An electric aircraft carries its motors in pairs, back to back on a horizontal tube arm. Each motor needs a mount. Two identical mounts, one turned over, share the arm.

- Arm: 63.5 mm outside diameter, 2 mm wall. A 6.1 mm vertical hole crosses it 85.5 mm outboard of the rotor axis, to set the mount's place and direction.
- Motor base: 100 mm across, with four M6 threads on an 80 mm circle, at 45° to the arm, and a 40 mm pilot 3 mm long.
- The motor's face must be square to the rotor axis.
- Load from each motor: 625 N of thrust along the axis and 44 N m of torque about it.
- The mount must come off the arm for service, and no loose part may fall into the open motor when inverted.
- Spray and vibration.
- Yearly need: 240.

The mount is half of a split clamp, milled from 6061-T6 billet in two set-ups: 186 × 100 mm, with its motor face 39 mm from the arm's axis.

Two 15 mm ribs at the ends grip the tube. Standing 171 mm apart, they take the 44 N m as about 260 N each. Between them the block is cleared to a 6 mm deck, which saves mass and makes room for the motor screws' heads above the arm.

Each half stops 0.5 mm short of the arm's axis, so the screws close on the tube before the halves meet. Each half has two clear holes on one side and two M6 threads on the other, so one part serves above and below.

A 6 mm dowel enters the arm's hole. Its seat is reamed to 5.98 mm for a press fit, so it stays put in the inverted half.

The part in CadQuery (millimetres):

```python
"""Motor clamp. Two of these, one turned over, pinch the arm. The origin is on the arm's axis."""

import cadquery as cq

CLEAR = {3: 3.4, 4: 4.5, 5: 5.5, 6: 6.6, 8: 9, 10: 11}  # holes for screws
ARM_D = 63.5
CLAMP_L, CLAMP_W, CLAMP_H, CLAMP_CORNER = 186, 100, 39, 6
CLAMP_DECK, CLAMP_RIB, PINCH = 6, 15, 0.5  # each half stays this far short of the arm's axis
CLAMP_SCREW_X, CLAMP_SCREW_Y, CLAMP_THREAD, CLAMP_DRILLED = (CLAMP_L - CLAMP_RIB) / 2, 41, 17, 21
DOWEL_SEAT = 5.98  # reamed P7, a press fit for the ISO 2338 m6 dowel
MOTOR_PCD = 80
MOTOR_PILOT = 40
UP = (True, True, False)
SIDES = (1, -1)

clamp = (
    cq.Workplane("XY", origin=(0, 0, PINCH))
    .box(CLAMP_L, CLAMP_W, CLAMP_H - PINCH, centered=UP)
    .edges("|Z")
    .fillet(CLAMP_CORNER)
    .cut(cq.Workplane("XY").box(CLAMP_L - 2 * CLAMP_RIB, CLAMP_W, CLAMP_H - CLAMP_DECK, centered=UP))
    .cut(cq.Workplane("YZ").circle(ARM_D / 2).extrude(CLAMP_L, both=True))
)

clamp = (
    clamp.faces(">Z")
    .workplane(origin=(0, 0, 0))
    .hole(MOTOR_PILOT)
    .pushPoints([(CLAMP_SCREW_X, 0)])
    .hole(DOWEL_SEAT)
    .polarArray(MOTOR_PCD / 2, 45, 360, 4)
    .hole(CLEAR[6])
    .pushPoints([(s * CLAMP_SCREW_X, CLAMP_SCREW_Y) for s in SIDES])
    .hole(CLEAR[6])
)

threads = cq.Workplane("XY", origin=(0, 0, PINCH)).pushPoints(
    [(s * CLAMP_SCREW_X, -CLAMP_SCREW_Y) for s in SIDES]
)
clamp = clamp.cut(threads.circle(6 / 2).extrude(CLAMP_THREAD))  # M6
clamp = clamp.cut(threads.circle(5 / 2).extrude(CLAMP_DRILLED))

result = clamp
```
